- Carries one rear corner of a mower's height-adjustable deck and follows a tie rod.
- Pivot (datum): a pressed-in bush of 18 mm outside diameter.
- Deck bolt: M12, 178.7 mm behind and 21.9 mm below the pivot with the deck raised.
- Tie-rod pin: 10 mm, 34 mm ahead and 105 mm above, in a fork with a 10 mm slot.
- Motion: 45° down from the raised position; obstacles may push the deck 7 mm higher.
- Obstacle: a motor of 100 mm diameter crosses the crank's plane, its axis 158 mm behind and 56 mm above the pivot.
- Load on bumps: 645 N down at the deck bolt.
- Wet grass and dust. Make 1,000 a year.

The motor sits in the corner between the two arms. A straight edge from the tie-rod end to the deck end, each 14 mm in radius, would cut about 8 mm into it. So the upper edge is hollowed at 110 mm radius and then runs nearly level along the arm. That leaves 10.8 mm under the motor with the deck raised, and about 5 mm when an obstacle lifts it further.

The hollow makes the arm slim where it still has to bend. At 95 mm from the pivot it is 34 mm deep: 645 N × 84 mm gives about 30 MPa, low for S235.

Plate of 9.53 mm fits the 10 mm fork. Round the bush the crank has a 24 mm radius, so 15 mm of metal surrounds the seat.

It is laser-cut. A nut for the deck bolt is welded over the 13 mm hole at the arm's end, then the bush seat is reamed to 18 mm and the crank powder coated, with the seat, the tie-rod pin's hole and the nut's thread plugged: a coat in the seat would spoil the bush's press fit, and 0.1 mm on the wall of the 10.2 mm hole would take up all the pin's play.

CAD program (FreeCAD, mm):

```python
"""Rear crank, in side view about its pivot: x is toward the rear and y is up."""

import math
import FreeCAD as App
import Part
from FreeCAD import Vector

CRANK_T = 9.53
CLEAR = {3: 3.4, 4: 4.5, 6: 6.6, 8: 9, 10: 11, 12: 13}  # clearance holes by thread
ARM, ARM_DROP = 180, 7  # long, so that the deck moves less far forward for the same drop in height
ARM_END = (ARM * math.cos(math.radians(ARM_DROP)), -ARM * math.sin(math.radians(ARM_DROP)))
TIE_AT = (-34, 105)
ARM_END_R = 14  # radius of the arm's end, which rises under the motor
CRANK_ARM = [(0, 0, 24), (*ARM_END, ARM_END_R), (122, 110, -110), (*TIE_AT, 14)]
BUSH = (16, 18, 10)
CLEVIS_HOLE = 10.2


def toward(point, length, angle):
    return Vector(point[0] + length * math.cos(angle), point[1] + length * math.sin(angle), 0)


def normals(circles):
    """The outward direction of each straight of a line drawn taut round circles (x, y, r), counter-clockwise; a negative r is a hollow."""
    return [math.atan2(b[1] - a[1], b[0] - a[0]) - math.acos((a[2] - b[2]) / math.dist(a[:2], b[:2])) for a, b in zip(circles, circles[1:] + circles[:1])]


def taut_face(circles):
    """The face inside that line."""
    ways, edges = normals(circles), []
    for k, (circle, following) in enumerate(zip(circles, circles[1:] + circles[:1])):
        r, start, end = circle[2], ways[k - 1], ways[k]
        sweep = (end - start) % math.tau - (math.tau if r < 0 else 0)
        edges.append(Part.Arc(*(toward(circle, r, start + f * sweep) for f in (0, 0.5, 1))).toShape())
        edges.append(Part.LineSegment(toward(circle, r, end), toward(following, following[2], end)).toShape())
    return Part.Face(Part.Wire(edges))


plate = taut_face(CRANK_ARM).translated(Vector(0, 0, -CRANK_T / 2)).extrude(Vector(0, 0, CRANK_T))
for at, d in [((0, 0), BUSH[1]), (ARM_END, CLEAR[12]), (TIE_AT, CLEVIS_HOLE)]:
    plate = plate.cut(Part.makeCylinder(d / 2, CRANK_T + 2, Vector(*at, -CRANK_T / 2 - 1)))

result = plate
Part.show(result)
```
